- Holds a robot's drive electronics in a sealed hull, above its motors, and leads their heat to the hull.
- Datum: shelf centre, x along the robot.
- Rests on two steel ledges, 170 mm long, from y ±122 to the walls at ±157, tapped M5 at (±77, ±129).
- Modules on M4 screws: two motor drivers at (±61, ±99), each losing about 33 W; contactor (59, ±24); converter (9, -55) and (9, 11); fuse block (-10, 43) and (48, 43).
- Circuit board on four M3 standoffs with 4.2 mm shanks: (-77, ±40), (-21, ±40).
- Motor leads rise through rubber grommets: 20 mm holes at (-41, ±53) and (-67, ±53), 25 mm at (69, ±53).
- The motors' tops are 8 mm below the ledges' upper faces.
- It goes in from above, through a hatch 276 mm wide. Modules are replaced with the shelf in place.
- 50 a year.

Heat decides the material. A driver's 33 W flows about 30 mm outward to the ledge. Through 3 mm of 5052 aluminium, 170 mm wide, that costs 33 × 0.03 / (138 × 0.17 × 0.003) = 14 K. Steel, at about 50 W/mK, would cost 39 K. The plate stays bare.

It is flat and laser-cut, 170 x 272 mm with 4 mm corners. It covers the ledges' length and passes the hatch with 2 mm to spare on each side. Four 5.5 mm holes take its screws.

The modules have to come off from above, and nobody can hold a nut in the 8 mm over the motors. Ten 5.4 mm holes take clinch nuts, which stand only 2 mm below the plate. These holes and the four for the standoffs are drilled, since pressed-in parts need a truer hole than the laser's. The six grommet holes are simply cut.

The model, in CadQuery:

```python
"""Shelf. Carries the drivers and takes their heat. The shelf's centre, the brief's datum, lies at x = 87, y = 0 here; z = 0 is the underside."""

import cadquery as cq

LEFT, RIGHT = -1, 1
SIDES = (LEFT, RIGHT)
CLEAR = {3: 3.4, 4: 4.5, 5: 5.5, 6: 6.6, 8: 8.4, 10: 10.5}  # clearance hole for each screw
PLUGS_X = {"motor": 156, "brake": 46, "encoder": 20}
SHELF = (170, 272)
SHELF_X = 87
SHELF_T = 3
SHELF_SCREWS = [(x, side * 129) for side in SIDES for x in (10, 164)]
EAR_L = 10
DRIVER = (112, 66, 30)
CONVERTER = (56, 38, 26)
CONTACTOR = (38, 40, 44)
FUSE_BLOCK = (48, 38, 30)
DRIVERS_AT = [(87, -99), (87, 99)]
CONTACTOR_AT = (146, 0)
BASE_CONVERTER_AT = (96, -22)
FUSE_BLOCK_AT = (106, 43)
BOARD_HOLES = (56, 80)
BASE_BOARD_AT = (38, 0)
GROMMET, GROMMETS = (20, 15), [(PLUGS_X[name], side * 53) for name in ("brake", "encoder") for side in SIDES]  # hole and bore
MOTOR_GROMMET = (25, 20)
MOTOR_GROMMETS = [(PLUGS_X["motor"], side * 53) for side in SIDES]


def grid(size, centre=(0, 0)):
    return [(centre[0] + i * size[0] / 2, centre[1] + j * size[1] / 2) for i in (-1, 1) for j in (-1, 1)]


def ears(size, centre, turned=False):
    """The two screws of a bought module."""
    reach = size[0] / 2 + EAR_L / 2
    return [(centre[0] + (0 if turned else way * reach), centre[1] + (way * reach if turned else 0)) for way in SIDES]


SHELF_MODULES = [(DRIVER, DRIVERS_AT[0], False), (DRIVER, DRIVERS_AT[1], False), (CONTACTOR, CONTACTOR_AT, True),
                 (CONVERTER, BASE_CONVERTER_AT, True), (FUSE_BLOCK, FUSE_BLOCK_AT, False)]
SHELF_NUTS = [spot for unit in SHELF_MODULES for spot in ears(*unit)]
CLINCH = {4: (7.9, 5.4), 5: (8.7, 6.4)}  # body and shank
STANDOFF_D = 4.2

shelf = (
    cq.Workplane("XY")
    .center(SHELF_X, 0)
    .rect(*SHELF)
    .extrude(SHELF_T)
    .edges("|Z")
    .fillet(4)
    .faces(">Z")
    .workplane(origin=(0, 0, SHELF_T))
    .pushPoints(SHELF_SCREWS)
    .hole(CLEAR[5])
    .pushPoints(SHELF_NUTS)
    .hole(CLINCH[4][1])
    .pushPoints(grid(BOARD_HOLES, BASE_BOARD_AT))
    .hole(STANDOFF_D)
    .pushPoints(GROMMETS)
    .hole(GROMMET[0])
    .pushPoints(MOTOR_GROMMETS)
    .hole(MOTOR_GROMMET[0])
)

result = shelf
```
